A cutting machine's cross beam is held at each end by an upright piece that stands on a moving steel seat. Heights are from the seat's top, and widths from the beam's centre line. The beam is 163 mm wide with its underside at 131; its flat end has M10 threads at ±64, 145 and 277 high, and solid metal for 8 mm dowels at ±64, 293 high. A rack passes over the upright at 305. On the outer side, 22 mm beyond the beam's end, a sheet wall is held by two M6 screws at ±60, 66 high. The carriage's drive pushes along the beam with up to 2970 N, shared by both ends. The beam must be set square to the rails and stay so. 240 a year.

The push along the beam bends this piece across its thickness, so that is what I size. With 1485 N at 305 mm, a plate 150 wide and 25 thick sees 1485 x 305 / (150 x 25² / 6) = 29 MPa at its foot. That is low for S235, as it should be where stiffness counts. The plate ends 1 mm under the rack.

Welding will tilt it. So the laser-cut plate is welded first, and then its face is milled 3 mm back from 131 mm upward. This makes the face square to the seat's underside, and leaves a ledge that carries the beam while it is being screwed on.

The four M10 screws pass through 11 mm holes, which give play to square the beam. Only after that are the two 8 mm dowel holes drilled and reamed, through this piece and into the beam together, since holes made beforehand would no longer line up. The dowels then fix the position, so the screws needn't hold it by friction alone. The two M6 threads for the wall are blind.

The part in OpenSCAD (millimetres):

```openscad
// Seat upright. Faced after welding, which leaves the ledge that the beam sits on; two dowels hold the gantry square.
//
// Drawn where it stands in the machine: z is from the floor, with the seat's top at 859, and y runs along the beam from its middle, with the beam's end at 830.

$fn = 96;
eps = 0.01;

HEAVY_SHEET = 3;
PLATE = 20;
PAD_Z = 800;

Y_GUIDE_HEIGHT = 40;
BEAM_Y = 830;
BEAM_Z = 990;
SKIM = 1;
SHOULDER = 3;
X_RACK_Z = 1164;
BEAM_BOLT_X = 64;
BEAM_BOLT_ZS = [1004, 1136];
BEAM_BOLT_CLEARANCE = 11;  // M10
DOWEL_Z = 1152;
DOWEL_D = 8;
SEAT_Z = PAD_Z + Y_GUIDE_HEIGHT;
SEAT_T = PLATE - SKIM;
UPRIGHT_T = 25;
UPRIGHT_W = 150;
SEAT_TOP = SEAT_Z + SEAT_T;
UPRIGHT_Y = [BEAM_Y - SHOULDER, BEAM_Y - SHOULDER + UPRIGHT_T];

// M6x16 screws for the web
WEB_SCREW_X = 60;
WEB_SCREW_Z = 925;
WEB_SCREW_D = 6;
WEB_SCREW_PITCH = 1;
WEB_SCREW_LENGTH = 16;
WEB_SCREW_DEPTH = ceil(WEB_SCREW_LENGTH - HEAVY_SHEET + 2 * WEB_SCREW_PITCH);

// A box between two values on each axis.
module block(x, y, z) {
    translate([x[0], y[0], z[0]])
        cube([x[1] - x[0], y[1] - y[0], z[1] - z[0]]);
}

// A round hole along y, between two values.
module hole(x, y, z, d) {
    translate([x, y[0], z])
        rotate([-90, 0, 0])
            cylinder(d = d, h = y[1] - y[0]);
}

// Blind tapped hole in the outer face, with the drill three pitches deeper.
module tapped_hole(x, z, d, pitch, depth) {
    face = UPRIGHT_Y[1];
    hole(x, [face - depth, face + eps], z, d);
    hole(x, [face - depth - 3 * pitch, face], z, d - pitch);
}

module upright() {
    difference() {
        block([-UPRIGHT_W / 2, UPRIGHT_W / 2], UPRIGHT_Y, [SEAT_TOP, X_RACK_Z - 1]);

        // ledge for the beam
        block([-UPRIGHT_W / 2 - eps, UPRIGHT_W / 2 + eps], [UPRIGHT_Y[0] - eps, BEAM_Y], [BEAM_Z, X_RACK_Z]);

        for (side = [-1, 1]) {
            for (z = BEAM_BOLT_ZS)
                hole(side * BEAM_BOLT_X, [BEAM_Y - eps, UPRIGHT_Y[1] + eps], z, BEAM_BOLT_CLEARANCE);
            hole(side * BEAM_BOLT_X, [BEAM_Y - eps, UPRIGHT_Y[1] + eps], DOWEL_Z, DOWEL_D);
            tapped_hole(side * WEB_SCREW_X, WEB_SCREW_Z, WEB_SCREW_D, WEB_SCREW_PITCH, WEB_SCREW_DEPTH);
        }
    }
}

upright();
```
